A driverless pallet truck has a sheet cover of about 20 kg over its middle bay. This part closes the chassis in front of the ballast, on each side, and holds the cover's front foot.

Positions are behind the load axle, out from the centreline and above the floor:
- The side rail's inner face is 372.3 mm out, and its top is at 198 mm.
- A cheek and a cross plate end at 158 mm behind the axle.
- Ballast slabs are lowered in from 290 mm back.
- At the flange's level, cables use the space up to 100 mm out.
- The cover's flange lies flat at 198 mm. Its M6 screw comes from above, 262 mm back and 300 mm out, and reaches 8 mm below the flange.
- Nobody can hold a nut from below.
- Dry indoor use; 120 a year, left and right.

The part has to fill a corner of the chassis and offer a thread, so a flat plate does it. I cut it from S235, which welds to the rail and the cheek.

It measures 129 x 262 mm. The front edge meets the cheek and cross plate at 158 mm, and the outer edge meets the rail. The rear edge stops at 287 mm, 3 mm short of the slabs, so they can go down past it. The inner edge stops 110 mm out, 10 mm clear of the cables.

The thickness comes from the screw. 6.35 mm gives an M6 thread six turns, with no nut or welded boss, and the screw, 8 mm deep, runs right through. The single tapped hole goes through the plate, so the same piece turned over serves the other side.

The model, in CadQuery:

```python
"""Front deck: x runs back from the load axle and y out from the centreline; z = 0 is the plate's underside, 191.65 mm above the floor."""

import cadquery as cq

T6 = 6.35
T13 = 12.7
HALF = 385
RAIL_IN = HALF - T13
CHEEK_REAR = 158
SLAB_FRONT = 290
RED_FOOT_SCREWS = [(262, -300), (262, 300)]


result = (
    cq.Workplane("XY")
    .moveTo(CHEEK_REAR, 110)
    .rect(SLAB_FRONT - 3 - CHEEK_REAR, RAIL_IN - 110, centered=False)
    .pushPoints(RED_FOOT_SCREWS[1:])
    .circle(6 / 2)
    .extrude(T6)
)
```
